Background: cooling air enters an engine bay through windows in a formed plastic hood. This part fills the lower window on the left.

- Window corners, in mm forward and up from its lower rear corner: (0, 0), (185, -2), (250, 58), (60, 90), (-80, 94). Corner radii are 8 mm, but 200 mm at (60, 90).
- The hood is 3 mm thick. Its skin leans in about 4 degrees and curves inward by about 40 mm towards the front; the surface is supplied as data.
- The outside must lie flush with the hood.
- At least half of the window must stay open to air, yet no 12 mm ball may pass.
- Mud, sun and engine warmth.
- 100 a year, of this hand only.

The shape is curved, handed and needed only a hundred times a year, so no mould would pay. Printing in PA12 powder needs none, and the slots need no supports. The piece is built standing on end.

It follows the hood's surface and is 6 mm thick, twice the hood. Its front lies flush, and the 3 mm that stand behind the hood's wall give the glue a corner to hold. A gap of 0.8 mm all round lets it into the window. A close fit of 0.15 mm would be too tight: powder prints stray by about 0.3%, which is 0.9 mm over the length of about 310 mm, or nearly 0.5 mm at each end. The remaining 0.3 mm is left for the hood's trimming; the glue fills the gap.

Inside a 4.2 mm rim lie six rows of slots in three columns. The slots are 10.5 mm high at a pitch of 14, which stops the 12 mm ball and leaves slats of 3.5 mm. Two uprights of 6 mm shorten the slats to about 98 mm, so they stay stiff. Roughly 60% of the window stays open.

CAD program (CadQuery, mm):

```python
"""Lower grille left. x runs to the right from the hood's middle, y forward and z up; the window's lower rear corner lies at y 1440, z 850."""

import math
import cadquery as cq

DECK_Z = 800
NOSE_FULL = 2.6
TAIL_FULL = 3.0
WIDEST = 0.48
BONNET_TOP = 1125
BONNET = [(DECK_Z, 905, 1870, 296), (880, 911, 1864, 291), (960, 918, 1845, 285), (1030, 926, 1806, 278), (1085, 935, 1748, 268), (BONNET_TOP, 944, 1682, 255)]
VENTS = {"upper": [(1325, 980, 8), (1684, 972, 8), (1610, 1030, 90), (1490, 1050, 200), (1283, 1052, 8)],
         "lower": [(1440, 850, 8), (1625, 848, 8), (1690, 908, 8), (1500, 940, 200), (1360, 944, 8)]}
GRILLE_T, GRILLE_GAP, GRILLE_RIM, SLAT_PITCH, SLAT_GAP, SLOT_ROWS = 6, 0.8, 5, 14, 10.5, {"upper": 5, "lower": 6}  # gap and rim are measured from the window's edge; the print strays by up to 0.5 at each end


def outline(points):
    """A closed wire on YZ through corners (u, v, radius)."""
    corners = [cq.Vector(u, v, 0) for u, v, _ in points]
    wire = cq.Workplane("YZ")
    for k, (c, (_, _, r)) in enumerate(zip(corners, points)):
        a, b = (corners[k - 1] - c).normalized(), (corners[(k + 1) % len(corners)] - c).normalized()
        half = math.acos(a.dot(b)) / 2
        start, end = c + a * (r / math.tan(half)), c + b * (r / math.tan(half))
        middle = c + (a + b).normalized() * (r / math.sin(half) - r)
        wire = wire.lineTo(start.x, start.y) if k else wire.moveTo(start.x, start.y)
        wire = wire.threePointArc((middle.x, middle.y), (end.x, end.y))
    return wire.close()


def plan_point(row, turn):
    z, rear, front, half = row
    c, s, widest = math.cos(turn), math.sin(turn), rear + WIDEST * (front - rear)
    full, reach = (NOSE_FULL, front - widest) if c < 0 else (TAIL_FULL, widest - rear)
    r = (abs(c) ** full + abs(s) ** full) ** (-1 / full)
    return cq.Vector(half * r * s, widest - reach * r * c, z)


def skin(rows, wall=0):
    """Lofts a bonnet shape through its plan rows, or the face that lies one wall inside it."""
    sections = []
    for k, row in enumerate(rows):
        points = []
        for turn in (i * math.pi / 16 for i in range(32)):
            up = plan_point(rows[min(k + 1, len(rows) - 1)], turn) - plan_point(rows[max(k - 1, 0)], turn)
            n = (plan_point(row, turn + 0.01) - plan_point(row, turn - 0.01)).cross(up).normalized()
            points.append(plan_point(row, turn) - cq.Vector(n.x, n.y, 0) * (wall / (1 - n.z ** 2)))
        edge = cq.Edge.makeSpline(points, periodic=True, parameters=list(range(33)))
        sections.append(cq.Wire.assembleEdges([edge]))
    return cq.Workplane(obj=cq.Solid.makeLoft(sections))


vent = "lower"
side = -1

box = outline(VENTS[vent]).val().BoundingBox()
field = outline(VENTS[vent]).offset2D(-GRILLE_RIM).extrude(side * 400)

slots = (
    cq.Workplane("YZ", origin=(0, box.center.y, box.center.z))
    .rarray(box.ylen / 3, SLAT_PITCH, 3, SLOT_ROWS[vent])
    .rect(box.ylen / 3 - 6, SLAT_GAP)
    .extrude(side * 400)
    .intersect(field)
)

result = (
    outline(VENTS[vent])
    .offset2D(-GRILLE_GAP)
    .extrude(side * 400)
    .intersect(skin(BONNET))
    .cut(skin(BONNET, GRILLE_T))
    .cut(slots)
)
```
